The figure of an automaton: a cyclist and bicycle seen from the side, which also carries the moving legs. Datum: midway between the wheels at table level; places are (x, height) in mm.

- Deck: top at 23; slots 8 × 3.15 mm, 3 mm deep, at x = ±49.5.
- Crank: 5.5 mm journal at (−10, 52.6), between 11 mm collars 3.3 mm apart.
- Pins to be held: 2.5 mm at hip (−29, 102.3) and shoulder (−12.5, 137.6); 2 mm at the hand (41, 122.2).
- Battery dummy: tabs 20 and 41 mm from the crank along a line rising 39.8°. They are 6 mm wide down to 2.3 mm above that line, then 3.6 mm wide down to 0.6 mm.
- Gearbox below: 25 high from x = −32 to 12. Its middle, about x = −10, narrows from 29 wide at the deck to 14 wide at its top, 40.4 high.
- At most 180 long and 190 high.
- Picked up by the head: 1 N, acting 30 mm above the table.
- 5,000 a year.

All the interfaces lie in one plane, so the figure can be a single outline, laser-cut from 3 mm birch plywood. That thickness fits the slots and leaves 0.3 mm between the collars.

The torso is a 3.5 mm strip. Held level by the head, it sees about 1 N × 100 mm / 5.25 mm³ = 19 MPa, so the face grain should run upright.

Wheels 59 mm across stand on 17 mm feet with 7 mm tenons. The crank runs in a 5.7 mm hole in a 12 mm boss, which backs the collars all round.

Hip and shoulder holes are 2.7 mm with three narrow lands, 0.15 mm tight on the pin. The lands crush as the pin goes in, so it needs less force than a tight round hole. The hand pin gets a plain 2.2 mm hole and glue.

Under the battery's notches only 1.6 mm of down tube remains until the glued battery fills them. The helmet's rim and vents are scored 0.3 mm deep on one face.

The model, in CadQuery:

```python
"""Frame."""

import math

import cadquery as cq

PLY = 3  # birch plywood of base, frame, battery and spacers
SLOT_PLAY = 0.15  # a glued tab in its slot
LAND_R, LAND_GRIP, LAND_ROOM = 0.2, 0.15, 0.2  # three narrow lands in a laser-cut hole hold a pin that a thumb pushes in
DECK_L = 130
HEIGHT = 170
WALL_H = 20
DECK_Z = WALL_H + PLY
OPENING_L, OPENING_FROM_REAR = 30, 40
FOOT_TENON = 7
FOOT_L = 17
MODULE = 0.5
PINION_TEETH, WHEEL_TEETH, CRANK_TEETH = 8, 24, 40
GEAR_STEP = MODULE * (PINION_TEETH + WHEEL_TEETH) / 2
CRANK_STEP = MODULE * (WHEEL_TEETH + CRANK_TEETH) / 2
EAR_RISE = 2.4
GEARBOX_X = -DECK_L / 2 + OPENING_FROM_REAR + OPENING_L / 2
MOTOR_Z = DECK_Z - EAR_RISE
TWIN_Z = MOTOR_Z + GEAR_STEP, MOTOR_Z + 2 * GEAR_STEP
CRANK = cq.Vector(GEARBOX_X, TWIN_Z[1] + CRANK_STEP)
WHEELBASE, WHEEL_R, RIM_R, HUB_R, TUBE = 99, 29.5, 25.3, 4.7, 3.5
REAR_HUB, FRONT_HUB = cq.Vector(-WHEELBASE / 2, CRANK.y), cq.Vector(WHEELBASE / 2, CRANK.y)
HIP, SHOULDER, HAND = cq.Vector(-29, 102.3), cq.Vector(-12.5, 137.6), cq.Vector(41, 122.2)
SEAT_LUG = CRANK + (HIP - CRANK).normalized() * 42.3
FORK_ANGLE, FORK_L = 108.3, 63.3
FORK_WAY = cq.Vector(math.cos(math.radians(FORK_ANGLE)), math.sin(math.radians(FORK_ANGLE)))
STEM_FOOT = FRONT_HUB + FORK_WAY * FORK_L
HEAD_LUG = FRONT_HUB + FORK_WAY * 50.6
GUSSET = [(31.1, 90), (35.5, 90), (32.5, 100), (31.1, 100)]
HANDLEBAR = [(-6.9, -3.8), (-6.8, 1.3), (0.9, 6.5), (1.6, 5.4), (0, 4), (2.2, 1.8), (0, -1)]  # from the hand pin
BRACKET_R, JOINT_R, GRIP_R = 6, 5, 2.9  # bosses at the crank, at hip and shoulder, and at the hand
DOWN_TUBE_ANGLE, DOWN_TUBE_L, DOWN_TUBE_LOW, DOWN_TUBE_HIGH = 39.8, 59.5, -1, 3.1
BATTERY_LOW = 4.3
BATTERY_TABS = 20, 41
BATTERY_STEPS = (6, 2.3), (3.6, 0.6)  # width of a tab's two steps, and where each one's lower edge lies across the tube
CROWN = 12.4
HEAD = cq.Vector(-11.3, HEIGHT - CROWN)
NAPE = [(-4.2, -17.5), (-3.5, -14), (-3.1, -10.7), (-3.9, -9.1), (-6.2, -7.3), (-8.4, -4.6), (-9.5, -1.5), (-9.6, 1.4)]
HELMET = [(-11.8, 1.7), (-11.6, 4.2), (-10.5, 7), (-8, 10), (-4.2, 11.9), (0, CROWN), (3.8, 11.8), (6.6, 10.5), (8.2, 9.1)]
VISOR = [(14, 7.4), (14, 6.8)]
FACE = [(8.9, 6.2), (9.5, 3.8), (9.7, 0.6), (9.2, -3.1), (7.6, -6.4), (4.8, -8.9), (2.5, -9.9), (1.7, -11.3), (1.7, -14), (2, -17.5)]
EYE, EYE_D = cq.Vector(6.8, 1.9), 2.5
HELMET_RIM = [NAPE[-1], (-8.5, 3.4), (-6.7, 4.5), (-4.2, 4.9), (0, 4.8), (3.3, 4.9), (6.3, 5.7), FACE[0]]
VENTS = [[(-7, 6.2), (-4.8, 6.3), (-2.8, 10.8), (-5, 10.5)], [(-3, 6.6), (-0.3, 6.7), (1.8, 10.9), (-0.9, 10.9)], [(1.5, 6.8), (3.7, 6.9), (5.8, 10.2), (3.4, 10.2)]]
REAR_VENT = [(-11.3, 5.3), (-9.9, 5.4), (-7.7, 9.5), (-8.2, 9.9)]
VENT_R, SCORE_W, SCORE_DEPTH = 0.4, 0.3, 0.3
BODY_PIN_D = 2.5
HANDLEBAR_HOLE = 2.2  # the laser cuts no tighter hole in this sheet, so the hand pin takes a drop of the kit's glue
JOURNAL_D = 5.5
JOURNAL_PLAY = 0.2


def tubes(*corners):
    """A run of frame tube through these corners, mitred at each."""
    ways = [(b - a).normalized() for a, b in zip(corners, corners[1:])]
    mitres = [
        cq.Vector(-(a + b).y, (a + b).x) * (TUBE / 2 / (1 + a.dot(b)))
        for a, b in zip(ways[:1] + ways, ways + ways[-1:])
    ]
    right = [c - m for c, m in zip(corners, mitres)]
    left = [c + m for c, m in zip(corners, mitres)]
    return cq.Workplane().polyline(right + left[::-1]).close().extrude(PLY)


def pin_seat(pin):
    """A hole that clears its pin but for three lands, which the pin crushes."""
    return (
        cq.Workplane()
        .circle((pin + LAND_ROOM) / 2)
        .extrude(PLY)
        .polarArray((pin - LAND_GRIP) / 2 + LAND_R, 90, 360, 3)
        .circle(LAND_R)
        .cutBlind(PLY)
    )


def battery_tabs(play):
    """The battery's two stepped tabs; with play, their notches in the down tube."""
    tabs = cq.Workplane()
    for width, low in BATTERY_STEPS:
        tabs = (
            tabs.pushPoints([(along, (low + BATTERY_LOW) / 2) for along in BATTERY_TABS])
            .rect(width + play, BATTERY_LOW - low)
            .extrude(PLY)
        )
    return tabs


def along_down_tube(part):
    return part.rotate((0, 0, 0), (0, 0, 1), DOWN_TUBE_ANGLE).translate(CRANK)


def head_outline():
    return (
        cq.Workplane(origin=HEAD)
        .spline(NAPE)
        .lineTo(*HELMET[0])
        .spline(HELMET)
        .lineTo(*VISOR[0])
        .lineTo(*VISOR[1])
        .lineTo(*FACE[0])
        .spline(FACE)
        .close()
    )


def helmet_lines():
    """Middle lines of the helmet's rim and its four vents, from the middle of the head."""
    vents = [cq.Wire.makePolygon([cq.Vector(*p) for p in vent], close=True) for vent in VENTS]
    return [
        cq.Wire.assembleEdges([cq.Edge.makeSpline([cq.Vector(*p) for p in HELMET_RIM])]),
        cq.Wire.makePolygon([cq.Vector(*p) for p in REAR_VENT]).fillet(VENT_R),
        *[vent.fillet2D(VENT_R, vent.Vertices()) for vent in vents],
    ]


def helmet_grooves():
    grooves = []
    for line in helmet_lines():
        inner = line.offset2D(-SCORE_W / 2) if line.IsClosed() else []
        grooves.append(cq.Face.makeFromWires(line.offset2D(SCORE_W / 2)[0], inner))
    return cq.Workplane().add(grooves).extrude(SCORE_DEPTH)


runs = [tubes(REAR_HUB, CRANK), tubes(REAR_HUB, SEAT_LUG), tubes(CRANK, HIP), tubes(SEAT_LUG, HEAD_LUG), tubes(FRONT_HUB, STEM_FOOT, HAND), tubes(HIP, SHOULDER)]
seat = pin_seat(BODY_PIN_D)

# Wheels, each on a foot with a tenon
frame = (
    cq.Workplane()
    .pushPoints([(hub.x, DECK_Z + PLY / 2) for hub in (REAR_HUB, FRONT_HUB)])
    .rect(FOOT_L, PLY)
    .extrude(PLY)
    .pushPoints([(hub.x, DECK_Z) for hub in (REAR_HUB, FRONT_HUB)])
    .rect(FOOT_TENON, 2 * PLY)
    .extrude(PLY)
    .pushPoints([REAR_HUB, FRONT_HUB])
    .circle(WHEEL_R)
    .circle(RIM_R)
    .extrude(PLY)
    .pushPoints([REAR_HUB, FRONT_HUB])
    .circle(HUB_R)
    .extrude(PLY)
)

# Stays, tubes, fork and torso
for run in runs:
    frame = frame.union(run)
down_tube = (
    cq.Workplane()
    .box(DOWN_TUBE_L, DOWN_TUBE_HIGH - DOWN_TUBE_LOW, PLY, centered=False)
    .translate((0, DOWN_TUBE_LOW, 0))
)
frame = (
    frame.union(cq.Workplane().polyline(GUSSET).close().extrude(PLY))
    .union(along_down_tube(down_tube))
    .cut(along_down_tube(battery_tabs(SLOT_PLAY)))
    .union(head_outline().extrude(PLY))
    .pushPoints([HEAD + EYE])
    .circle(EYE_D / 2)
    .cutBlind(PLY)
)

# Bosses and their holes
frame = (
    frame.pushPoints([CRANK])
    .circle(BRACKET_R)
    .extrude(PLY)
    .pushPoints([CRANK])
    .circle((JOURNAL_D + JOURNAL_PLAY) / 2)
    .cutBlind(PLY)
    .pushPoints([HIP, SHOULDER])
    .circle(JOINT_R)
    .extrude(PLY)
    .cut(seat.translate(HIP))
    .cut(seat.translate(SHOULDER))
    .union(cq.Workplane(origin=HAND).polyline(HANDLEBAR).close().extrude(PLY))
    .pushPoints([HAND])
    .circle(GRIP_R)
    .extrude(PLY)
    .pushPoints([HAND])
    .circle(HANDLEBAR_HOLE / 2)
    .cutBlind(PLY)
)

frame = frame.cut(helmet_grooves().translate(HEAD + cq.Vector(0, 0, PLY - SCORE_DEPTH)))

result = frame
```
